Catches dust under an orbiting sanding platen and keeps it from the motor's fan. Datum: the motor housing's end face, +Z toward the pad; mm.
- Housing: 60 bore, 72 outside, M3 threads on a 66 circle at 67.5°, 112.5°, 247.5° and 292.5°.
- Inside, a balance weight turns at radius 23.5, up to Z 14.5. In the housing's bore turns the fan's disc, 58.4 across, its top at Z -2.
- Platen: underside at Z 16.5, 71.5 x 123.5, orbit radius 1.5.
- A felt ring, 49 to 55 across and 3.4 high when squeezed, seals against the platen.
- A rubber skirt needs an upright rim, 1.8 thick and 2.2 high, above a ledge at Z 12.3.
- Four posts, fixed by M3 screws from below, stand at (±18, ±36.5), feet at Z 2.
- Dust duct toward +X: flat end 86 x 9.5, centred at Z 7.25, gasket face at X 35.5; two 4 pins at Y ±39.
- Suction 10 kPa. 200 a year.

A tray, a central wall and a flat side port in one piece would need a mould with slides. At 200 a year I sinter it from PA12; the powder leaves by the open sides.

The floor is 2 mm thick, as the posts' height asks. The outside is 70 x 117 mm with slightly bowed ends and tapers toward the rim, just inside the platen's edge. A shallow collar under the floor centres it in the housing's bore.

The round baffle, 49 mm inside, clears the turning weight by 1 mm. It ends at Z 13.1 and carries the felt.

The port is 70 mm wide and 5.5 mm high. Suction would draw its long walls together and slacken the gasket, so a 1.6 mm web in the middle halves the span and ties the upper wall to the baffle. One duct pin gets a round hole, the other a 5.2 mm slot, because printed parts scatter over a 78 mm distance.

The model, in build123d:

```python
"""Shroud."""

import math
from build123d import *

HEIGHT = 117
EDGE = 0.3
PRINT_PLAY = 0.3
CLEARANCE = {2: 2.2, 2.2: 2.5, 3: 3.4, 4: 4.5, 5: 5.3, 8: 9}
FLANGE_T = 6
PLATE_T = 5
Z_HOUSING = FLANGE_T + PLATE_T
HOUSING_H = 71
FAN_ROOM_D = 60
SHROUD_PCD, SHROUD_ANGLES = 66, (67.5, 112.5, 247.5, 292.5)
SHROUD_SCREW = (3, 6)
HOOK_T, FOAM_T = 2, 5
Z_FOAM = HEIGHT - HOOK_T - FOAM_T
PLATEN_H = 11.5
Z_PLATEN = Z_FOAM - PLATEN_H
SHROUD_W, SHROUD_L, SHROUD_R, SHROUD_BOW, SHROUD_FILLET = 70, 117, 5, 1.4, 1.5
SHROUD_TAPER, LEDGE_Z, LEDGE_OUT, SKIRT_Z = 0.6, 11, 1, 12.3
WALL, RIM_T, RIM_H = 2, 1.8, 2.2
BAFFLE_BORE, BAFFLE_D, FELT_T, SEAL_SQUEEZE = 49, 55, 4, 0.6  # parts the dust from the cooling air
SHROUD_PILOT_H = 1
MOUTH_W, MOUTH_H, MOUTH_Z, PORT_X = 86, 9.5, 7.25, 35.5
PORT_W = 70
PORT_PIN_D = 4
PORT_PIN_Y = 39
PORT_SLOT_L = 5.2  # one pin of the duct sits in a hole, the other in this slot, which takes up the scatter of their distance
WEB_T = 1.6
Z_SHROUD = Z_HOUSING + HOUSING_H
POST_AT = (18, 36.5)


def polar(radius, angle):
    return radius * math.cos(math.radians(angle)), radius * math.sin(math.radians(angle))


def circle_of(diameter, angles):
    return [polar(diameter / 2, angle) for angle in angles]


def four(x, y, about=(0, 0)):
    """A point and its mirror images, in order round the middle."""
    return list(dict.fromkeys((about[0] + i * x, about[1] + j * y) for i, j in ((1, 1), (-1, 1), (-1, -1), (1, -1))))


def bowed(width, length, radius, bow, grow=0.0, z=0.0):
    """A rounded rectangle with bowed short sides, grown all round, at the height z."""
    x, y = width / 2 + grow, length / 2 + grow
    with BuildSketch(Plane.XY.offset(z)) as sketch:
        with BuildLine():
            Line((x, -y), (x, y))
            ThreePointArc((x, y), (0, y + bow), (-x, y))
            Line((-x, y), (-x, -y))
            ThreePointArc((-x, -y), (0, -y - bow), (x, -y))
        make_face()
        fillet(sketch.vertices(), radius + grow)
    return sketch.sketch


def rim_outline(grow=0.0, z=0.0):
    """The outside of the shroud's rim."""
    return bowed(SHROUD_W, SHROUD_L, SHROUD_R, SHROUD_BOW, grow - SHROUD_TAPER, z)


def radial(angle, z, radius=0.0):
    """A plane that looks outward from the motor's axis, with its x level."""
    return Plane((*polar(radius, angle), z), x_dir=(*polar(1, angle + 90), 0), z_dir=(*polar(1, angle), 0))


def mouth_outline(x, z):
    """The flat end of the duct, the gasket and the shroud's port."""
    with BuildSketch(radial(0, z, x)) as sketch:
        SlotOverall(MOUTH_W, MOUTH_H)
    return sketch.sketch


SHROUD_HOLES = circle_of(SHROUD_PCD, SHROUD_ANGLES)
POSTS = four(*POST_AT)
UP = (Align.CENTER, Align.CENTER, Align.MIN)
DOWN = (Align.CENTER, Align.CENTER, Align.MAX)

baffle_h = Z_PLATEN + SEAL_SQUEEZE - FELT_T - Z_SHROUD
with BuildPart() as part:
    loft([rim_outline(SHROUD_TAPER), rim_outline(z=LEDGE_Z)], ruled=True)
    fillet(part.faces().sort_by(Axis.Z)[0].edges(), SHROUD_FILLET)
    extrude(rim_outline(LEDGE_OUT, LEDGE_Z), SKIRT_Z - LEDGE_Z, dir=(0, 0, 1))
    extrude(rim_outline(z=SKIRT_Z), RIM_H, dir=(0, 0, 1))
    extrude(mouth_outline(PORT_X, MOUTH_Z), PORT_X - BAFFLE_D / 2, dir=(-1, 0, 0))
    extrude(rim_outline(-RIM_T, WALL), SKIRT_Z + RIM_H, dir=(0, 0, 1), mode=Mode.SUBTRACT)
    with BuildSketch(radial(0, MOUTH_Z, PORT_X)):
        SlotOverall(PORT_W, MOUTH_H - 2 * WALL)
        Rectangle(WEB_T, MOUTH_H, mode=Mode.SUBTRACT)
        with Locations((-PORT_PIN_Y, 0)):
            Circle((PORT_PIN_D + PRINT_PLAY) / 2)
        with Locations((PORT_PIN_Y, 0)):
            SlotOverall(PORT_SLOT_L, PORT_PIN_D + PRINT_PLAY)
    extrude(amount=BAFFLE_D / 2 - PORT_X, mode=Mode.SUBTRACT)
    Box(SHROUD_W / 2 - WALL, WEB_T, LEDGE_Z, align=(Align.MIN, Align.CENTER, Align.MIN))
    Cylinder(BAFFLE_D / 2, baffle_h, align=UP)
    Cone((FAN_ROOM_D - PRINT_PLAY) / 2 - EDGE, (FAN_ROOM_D - PRINT_PLAY) / 2, SHROUD_PILOT_H, align=DOWN)
    Hole(BAFFLE_BORE / 2)
    with Locations(SHROUD_HOLES + POSTS):
        Hole(CLEARANCE[SHROUD_SCREW[0]] / 2)

result = part.part
```
